- Keeps a ballast syringe's barrel in its frame, and steadies the frame's free end inside a model submersible's stern.
- Lengths run aft from the hull's joint plane, on the hull's axis.
- Barrel: 22 mm outside, closed end at 82, with a nozzle 4.5 mm thick at its root that goes on to 89.5.
- Frame: a 25.3 mm sleeve round the barrel ends at 74. Beside it, two 5.5 mm bosses with 1.7 mm pilot holes stand 15.4 mm either side of the axis.
- Hull fitting: a 9.9 mm spigot begins at 83.2, and a wider face follows at 86.4. The whole unit slides onto it blind.
- If the outlet is blocked, the drive pushes the barrel aft with 82 N.
- Dry side of the hull; 10 a year.

A blocked outlet sets the strength: 82 N on the barrel's end, or 41 N for each screw. The cap is a cup over the last 8 mm of the barrel, with a 22.3 mm bore and a 2 mm floor that stops it.

Two lugs, 5.5 mm wide and 4.5 mm thick, reach out to the frame's bosses. The screws pull 2.75 mm outside the cup's wall, so a lug sees 41 × 2.75 / (5.5 × 4.5² / 6) = 6 MPa, which PA12 carries easily.

The floor's 10.2 mm hole lets the nozzle through and also slides over the spigot, with 0.15 mm a side. A 1.6 mm collar lengthens that hold to about 1.6 mm between the chamfers, and still ends 0.8 mm short of the wider face. A 0.5 mm chamfer in its mouth finds the spigot blind.

It is sintered with the bore upright, which keeps both fits round.

The part in CadQuery (millimetres):

```python
"""Barrel cap. Holds the barrel against the frame's shoulder; its collar slides on the hatch's spigot, so that the nozzle bears no side load. z = 0 is the end of the frame's sleeve, 74 aft of the hull's joint plane, and z points aft."""

import cadquery as cq

BOND = 0.05  # a side, by which the spigot is thinner than its nominal 10
HATCH_SPIGOT = 10
FRAME_T = 2
POST_D = 5.5
BOARD_HOLE = 2.4
BARREL_D = 22
BARREL_END = 82
SLEEVE_END = 74
SLEEVE_T = 1.5
CAP_SCREWS = 30.8
CAP_LUG_T = 4.5
CAP_COLLAR_L = 1.6
CAP_COLLAR_PLAY = 0.3


def turned(*corners):
    """The half section of a round piece, through corners (radius, z)."""
    return cq.Workplane("XZ").polyline(corners).close()


SLEEVE_BORE = BARREL_D + 0.3

bore, pilot, skirt = SLEEVE_BORE / 2, (HATCH_SPIGOT + CAP_COLLAR_PLAY) / 2 - BOND, BARREL_END - SLEEVE_END
top = skirt + FRAME_T + CAP_COLLAR_L
cap = (
    cq.Workplane("XY")
    .slot2D(CAP_SCREWS + POST_D, POST_D)
    .pushPoints([(-CAP_SCREWS / 2, 0), (CAP_SCREWS / 2, 0)])
    .circle(BOARD_HOLE / 2)
    .extrude(CAP_LUG_T)
    .union(cq.Workplane("XY").circle(bore + SLEEVE_T).extrude(skirt + FRAME_T))
    .union(cq.Workplane("XY").circle(pilot + SLEEVE_T).extrude(top))
    .cut(
        turned((0, 0), (bore + 0.5, 0), (bore, 0.5), (bore, skirt), (pilot, skirt), (pilot, top - 0.5), (pilot + 0.5, top), (0, top))
        .revolve(360, (0, 0, 0), (0, 1, 0))
    )
)

result = cap
```
